Design the fastening element for the wrist closure of a rehabilitation glove. The cuff has two wings that overlap under the wrist, and yours goes on the inner face of the outer wing.

That wing is 40 mm wide, and its end has corner radii of 18 mm. A hem is sewn 4 mm inside its edge and should hold your part too. The inner wing's outer face is loop pile. Wrists measure 150 to 195 mm round, so the overlap changes from user to user.

If somebody pulls the air hose, up to 20 N acts along the face of the closure. The wearer has one good hand to open and close it. Quantity: 30,000 a year.

With loop pile already on the inner wing, a single piece of hook tape closes the cuff at any overlap. The tape is 1 mm thick and die-cut.

Its outline follows the wing's end 2 mm inside the edge: 36 mm wide, with front corners of 16 mm radius. The hem, 4 mm from the wing's edge, therefore runs 2 mm inside the patch and fastens it on three sides with no seam of its own. The 2 mm margin keeps the hooks off skin and sleeves.

The patch is 26 mm long, with 4 mm radii at its rear corners. That gives about 820 mm² of hooks. A 20 N tug loads them with 24 kPa in shear, which is low for hook tape, and one hand can still peel it open.

CAD program (CadQuery, mm):

```python
"""Wing hook patch."""

import cadquery as cq

WING_W = 40
HOOK = 1  # hook tape
WING_R, WING_PATCH_L = 18, 26
STITCH_INSET = 2

result = (
    cq.Workplane("XY")
    .center(-WING_PATCH_L / 2, 0)
    .rect(WING_PATCH_L, WING_W - 2 * STITCH_INSET)
    .extrude(-HOOK)
    .edges("|Z and <X")
    .fillet(4)
    .edges("|Z and >X")
    .fillet(WING_R - STITCH_INSET)
)
```
